- Closes the middle of a field rover's front against rain and mud, and comes off for service.
- Datum: the rover's midline, and the centre of the lower frame tube.
- It lies on fastener heads that stand 1 mm off two 40 mm cross tubes, at heights 0 and 355. Two 40 mm uprights, centred at ±380 and flush with the tubes, stand behind the side seams. Foam tape on tubes and uprights fills the gap.
- M5 fixing points at ±60 and ±320 on both tubes.
- Neighbouring panels begin at ±380.5. The lid's underside is at 376; the floor's underside, whose front edge is to be covered, is at -21.5.
- Two 4 mm cables pass through at the midline, height 293, in a grommet for a 25 mm hole.
- A light sensor shelf is clamped over the upper fixings at ±60.
- 25 a year.

This is a weather cover. The shelf's load goes through the clamped screws into the tube behind, so the sheet needs only enough stiffness to press the tape. I choose 1.5 mm 5052, which is light and stands up to weather under powder coating.

A flat blank does the job. It is 759 mm wide, which leaves 1 mm to each neighbouring panel, and 397.5 mm high, from the floor's underside to the lid, so the floor's raw front edge is covered. Folded edges would get in the way of the flush seams.

Eight 5.5 mm holes take the M5 screws with some play for the welded frame. The 25 mm grommet hole lies on the midline. Laser cutting makes the outline and all holes in one go, with no tool to pay for at 25 a year. The corners have a 2 mm radius, and the edges are deburred for the hands that lift the panel off.

CAD program (build123d, mm):

```python
"""Nose panel, drawn flat: x runs across from the midline and y up, with the centre of the lower frame tube at y = 457."""

import math
from build123d import *

def both(*values):
    return [s * v for v in values for s in (-1, 1)]


def grid(xs, ys):
    return [(x, y) for x in xs for y in ys]


SKIN = 1.5
CLEAR = {3: 3.4, 4: 4.5, 5: 5.5, 6: 6.6, 8: 9, 10: 11, 12: 13.5}
RIVET_NUT = {5: (7, 10, 1, 12, 5.5), 6: (9, 13, 1.5, 14, 6.5)}  # blind rivet nuts: hole, head, its height, shank, thread
PROUD = RIVET_NUT[5][2]  # a cover lies on the rivet nuts' heads, this far off the frame
GROMMET_HOLE = 25
TUBE = 40
FRAME_BOTTOM, DECK = 437, 833
FRAME_TOP = DECK - PROUD
RAIL_Z = FRAME_BOTTOM + TUBE / 2
TOP_Z = FRAME_TOP - TUBE / 2
SEAM_Y = 380
SEAM_GAP = 0.5
NOSE_SCREW_Y = (60, 320)
FLOOR_TOP = FRAME_BOTTOM
NOSE_GROMMET_Z = 750
FLOOR_Z = FLOOR_TOP - SKIN
COVER_Y = SEAM_Y - SEAM_GAP
NOSE_SCREWS = grid(both(*NOSE_SCREW_Y), (RAIL_Z, TOP_Z))


class Outline(BaseSketchObject):
    """A polygon; a corner's third number is its radius."""

    def __init__(self, corners, mode=Mode.ADD):
        points, ends, edges = [Vector(c[0], c[1]) for c in corners], [], []
        for k, (corner, p) in enumerate(zip(corners, points)):
            if len(corner) == 2:
                ends.append((p, p))
                continue
            back, on = (points[k - 1] - p).normalized(), (points[(k + 1) % len(points)] - p).normalized()
            half, r = math.acos(back.dot(on)) / 2, corner[2]
            ends.append((p + back * (r / math.tan(half)), p + on * (r / math.tan(half))))
            edges.append(Edge.make_three_point_arc(ends[-1][0], p + (back + on).normalized() * (r / math.sin(half) - r), ends[-1][1]))
        edges += [Edge.make_line(a[1], b[0]) for a, b in zip(ends, ends[1:] + ends[:1]) if (a[1] - b[0]).length > 1e-6]
        super().__init__(Face(Wire(edges)), mode=mode)


def pierce(d, points):
    """Round holes in the sketch at hand."""
    with Locations(*points):
        Circle(d / 2, mode=Mode.SUBTRACT)


def panel(x0, x1, y0, y1, r=2):
    Outline([(x0, y0, r), (x1, y0, r), (x1, y1, r), (x0, y1, r)])


with BuildPart() as nose:
    with BuildSketch():
        panel(-COVER_Y, COVER_Y, FLOOR_Z, DECK)
        pierce(CLEAR[5], NOSE_SCREWS)
        pierce(GROMMET_HOLE, [(0, NOSE_GROMMET_Z)])
    extrude(amount=SKIN / 2, both=True)

result = nose.part
```
